On each side of a lifting AGV one beam joins a drive wheel to a rear caster and swings 3° each way about a pin between them. Heights are from the floor, lengths from the wheel axle. The wheel's reducer, at height 90, has an 80 mm spigot, a 120 mm flange and six M6 screws on a 106 mm circle. A 36 mm boss for the pin is welded in at length 241, height 72. The caster's welded foot, 100 mm square and 8 thick, has its underside at height 100, centred at 424 and 10 mm inboard of the beam's middle. Rubber stops end the swing at length 7, height 209 and at length 346, height 133. The beam passes a gap 24 mm wide. The pin brings 2.6 kN; over a hole the caster alone bears 1.8 kN, up to 25 mm behind its swivel. Build 400 a year.

All these points lie near one upright plane, so a single plate can join them. I take 10 mm S355, cut by laser, which leaves 7 mm at each side in the gap. After boss and foot are welded on, the reducer's seat is bored to 80 H7, parallel to the pivot. That only centres the reducer: its flange takes its direction from the plate's outboard face, and each 0.1 mm by which a rolled face leans across the flange would be 0.15 mm across the 180 mm wheel. So this face is cut 0.5 mm deep, in the same setting as the bore and square to the pivot; the wheel then stands true, 0.5 mm further inboard, and the screws keep 9.5 mm of thread. The cut is 126 mm across, so that it runs out over the eye's edge and leaves no lip. The program draws the right-hand beam; the left one is cut on its other face.

The eye is 124 mm across and keeps 9 mm of steel outside the screws' centres. At the pivot the plate is about 70 mm deep.

The weakest section is where the foot begins, only 26 mm deep. Over a hole it sees 1.8 kN × 75 mm = 135 N m on 10 × 26²/6 = 1,130 mm³, or about 120 MPa, a third of yield. When the caster has swung inward, its load stands 10 + 25 = 35 mm beside the plate and twists it: 1.8 kN × 35 mm = 63 N m on 0.26 × 26 × 10² = 676 mm³, or about 93 MPa of shear. S355 yields in shear at about 205 MPa, so the twist, not the bending, sets the margin, and the plate holds.

A horn over the axle and a flat on the tail meet the stops. Both are cut 3° off level, so they lie square on the rubber at the end of the swing.

CAD program (CadQuery, mm):

```python
"""Rocker beam. Carries the reducer in its eye and a caster under its tail; x is the length from the wheel axle, y the height from the floor."""

import math
import cadquery as cq

SHELL_TOP = 235
LEDGE_T = 5
LEDGE_Z = SHELL_TOP - LEDGE_T
CROSS_RIB_X = 346
BAY_RIB_X = 136
ROOF_T = 6
ROOF_Z = LEDGE_Z - ROOF_T
CASTER_X = 424
CASTER_H = 100
CASTER_PLATE_T = 8
WHEEL_D = 180
AXLE_Z = WHEEL_D / 2
PIVOT_X, PIVOT_Z, ROCK = (BAY_RIB_X + CROSS_RIB_X) / 2, 72, 3  # degrees each way: a ridge or a hollow of 17
BEAM_T = 10
BEAM_EYE_R = 62
BEAM_LOW = 42
BEAM_WAIST = 112
BEAM_FOOT = 100
BUFFER_H = 15
BUFFER_X = 7
LINTEL_Z = 160
BUFFER_SEAT_T = 12
BUFFER_SEAT_Z = LINTEL_Z - BUFFER_SEAT_T
BOSS_D = 36
BOSS_PLAY = 0.4
REDUCER_D = 80
REDUCER_BOLTS = 106
REDUCER_FACE_D = 126  # runs out over the eye's edge
REDUCER_FACE_CUT = 0.5


def circle_of(d, count, start=0):
    return [(d / 2 * math.cos(a), d / 2 * math.sin(a)) for a in (math.radians(start + k * 360 / count) for k in range(count))]


def outline(points, radii=()):
    """A polygon plate; radii: (corner, radius) for the corners that are rounded."""
    plate = cq.Workplane("XY").polyline(points).close().extrude(BEAM_T)
    for (x, y), radius in radii:
        plate = plate.edges(cq.selectors.NearestToPointSelector((x, y, BEAM_T / 2))).fillet(radius)
    return plate


REDUCER_SCREWS = circle_of(REDUCER_BOLTS, 6)
BORE_BREAK = 0.5


def at_stop(x, z, angle):
    """The point of a rocker that comes to (x, z) when it has rocked by angle, wheel up."""
    a, dx, dz = math.radians(angle), x - PIVOT_X, z - PIVOT_Z
    return PIVOT_X + dx * math.cos(a) - dz * math.sin(a), PIVOT_Z + dx * math.sin(a) + dz * math.cos(a)


heel, sole = CASTER_X - BEAM_FOOT / 2, CASTER_H + CASTER_PLATE_T
tail = [at_stop(CROSS_RIB_X + x, BUFFER_SEAT_Z - BUFFER_H, -ROCK) for x in (25, -25)]
horn = [at_stop(BUFFER_X + x, ROOF_Z - BUFFER_H, ROCK) for x in (18, -18)]
belly, waist, neck = (PIVOT_X + 20, BEAM_LOW), (PIVOT_X, BEAM_WAIST), (BEAM_EYE_R, AXLE_Z + 40)
edge = [(0, BEAM_LOW), belly, (heel, CASTER_H), (heel, sole), (CASTER_X + 35, sole), (CASTER_X + 35, sole + 8), *tail, waist, neck, *horn, (-35, AXLE_Z + 40)]

axle = cq.Workplane("XY", origin=(0, AXLE_Z, 0))
beam = (
    outline(edge, [(belly, 60), (waist, 60), (neck, 30), *((p, 4) for p in horn)])
    .union(axle.circle(BEAM_EYE_R).extrude(BEAM_T))
    .cut(axle.circle(REDUCER_D / 2).extrude(BEAM_T))  # H7, for the reducer's spigot
    .cut(axle.pushPoints(REDUCER_SCREWS).circle(3).extrude(BEAM_T))
    .cut(cq.Workplane("XY", origin=(PIVOT_X, PIVOT_Z, 0)).circle((BOSS_D + BOSS_PLAY) / 2).extrude(BEAM_T))
    # the reducer's face, outboard on the right-hand beam; the left one has it at z = BEAM_T
    .cut(axle.circle(REDUCER_FACE_D / 2).extrude(REDUCER_FACE_CUT))
)
beam = beam.edges("%CIRCLE").filter(lambda e: abs(e.radius() - REDUCER_D / 2) < 0.01).chamfer(BORE_BREAK)

result = beam
```
